Holds the lens cells of a microscope objective on the axis while a hollow light beam passes round them. Datum: its stop face, which looks rearward.

- Body: 23.5 mm H6 bore starting 0.8 mm behind the datum; female M26 x 0.5 thread from 0.4 to 7.7 mm in front. A spacer, 23.8 to 25.4 mm across, bears on the datum.
- Cells, loaded from the rear: 13.79 mm (h6), play 0.010 to 0.032 mm, but the front one 13.74 mm; stack 30.3 mm long, its front stop 26.2 mm ahead of the datum within 0.02. A 12 mm neck sticks out forward and shifts 0.03 mm sideways.
- Clamp ring behind the stack: M14.5 x 0.5, 2.4 mm high.
- Light band used: 17 to 22 mm across; block 15% at most.
- A glass ring with a 16.5 mm hole surrounds it 22 mm ahead.
- Rear limit: 6.9 mm behind the datum.
- No stray reflections. 3,000 a year.

One straight 13.8 mm H6 bore takes the whole stack. It is turned in brass in the same chucking as the 23.49 mm h6 pilot, so that cells and body share an axis, and the piece is blackened.

The tube is 16 mm outside. That gives a 1.1 mm wall round the cells and 0.25 mm of air inside the glass ring. A 1 mm ledge with a 12.5 mm hole stops the cells and leaves the neck room to shift. At the rear, the ring's thread is wider than the bore, so the cells pass through it.

Three milled windows, 2.8 mm wide, let the beam through the flange between 16.8 and 22.4 mm. Their ends are as round as the cutter. The bridges narrow to 1.7 mm, and 153 of the 172 mm² between those two diameters stay open, so 11% is blocked. The rim outside the windows is only 0.55 mm thick, so the piece must not be tumbled. The windows also take a key for screwing it home.

The part in build123d (millimetres):

```python
"""Inner barrel."""

from math import asin, degrees
from build123d import *

PARFOCAL = 45  # shoulder to sample
WORKING_DISTANCE = 12  # nose to sample
SHOULDER_Z = PARFOCAL - WORKING_DISTANCE
EDGE = 0.2  # chamfer that clears a turned corner
DEBURR = 0.1  # on the bare edges that fingers meet
LEAD_IN = 0.3  # chamfer at the start of these threads
RELIEF_W = 1.2
CLEAR = 0.2  # reliefs and clearance bores, on the diameter
FIT = 0.01  # least play of the barrel in the body, and of a cell in the barrel
MOUNT_L = 4.5
CHANNEL_D = 23.5  # darkfield channel; it also centres the barrel
BARREL_SEAT = -1.5
COLLAR_D, COLLAR_L = 26, 3.5  # M26 x 0.5 for the barrel
SHIM_H = 0.8
BARREL_Z = SHOULDER_Z + BARREL_SEAT - SHIM_H
BARREL_D = 16
PILOT_D = CHANNEL_D - FIT  # it turns in the channel as the barrel is screwed home, by a key in its windows
BARREL_TOP = SHOULDER_Z + MOUNT_L - BARREL_Z
WEB_TOP = BARREL_TOP - 3
BARREL_END, LEDGE = -27.2, -26.2
CELL_BORE_D, LEDGE_D = 13.8, 12.5
RING_THREAD_L = 3
WINDOWS, WINDOW_R, WINDOW_W, BRIDGE_W = 3, 9.8, 2.8, 1.7
WINDOW_ARC = 360 / WINDOWS - 2 * degrees(asin((BRIDGE_W + WINDOW_W) / 2 / WINDOW_R))
FIRST_WINDOW = -90
RING_D = 14.5


def half_section(outside, inside):
    """The sketch of a turned piece: both contours as (diameter, height), from the front to the rear."""
    with BuildSketch(Plane.XZ) as section:
        Polygon(*[(d / 2, z) for d, z in outside + inside[::-1]], align=None)
    return section.sketch


def broken(d, front, rear, edge=EDGE):
    """The contour of an outside diameter with a chamfer at each end."""
    return [(d - 2 * edge, front), (d, front + edge), (d, rear - edge), (d - 2 * edge, rear)]


thread = BARREL_TOP - RING_THREAD_L
relief = thread - RELIEF_W
outside = [
    (BARREL_D - 2 * LEAD_IN, BARREL_END), (BARREL_D, BARREL_END + LEAD_IN), (BARREL_D, -COLLAR_L),
    *broken(COLLAR_D, -COLLAR_L, 0, LEAD_IN),
    (PILOT_D, 0), (PILOT_D, WEB_TOP - EDGE), (PILOT_D - 2 * EDGE, WEB_TOP),
    (BARREL_D, WEB_TOP), (BARREL_D, BARREL_TOP - DEBURR), (BARREL_D - 2 * DEBURR, BARREL_TOP)]
inside = [
    (LEDGE_D, BARREL_END), (LEDGE_D, LEDGE), (CELL_BORE_D, LEDGE), (CELL_BORE_D, relief - EDGE), (CELL_BORE_D + 2 * EDGE, relief),
    (RING_D + CLEAR, relief), (RING_D + CLEAR, thread), (RING_D, thread), (RING_D, BARREL_TOP)]
with BuildPart() as barrel:
    revolve(half_section(outside, inside))
    # Darkfield windows, with the bridges between them
    with BuildSketch(Plane.XY.offset(WEB_TOP)):
        with BuildLine(mode=Mode.PRIVATE) as middle:
            CenterArc((0, 0), WINDOW_R, -WINDOW_ARC / 2, WINDOW_ARC)
        with PolarLocations(0, WINDOWS, FIRST_WINDOW):
            SlotArc(middle.wire(), WINDOW_W)
    extrude(amount=-WEB_TOP - COLLAR_L, mode=Mode.SUBTRACT)

result = barrel.part
```
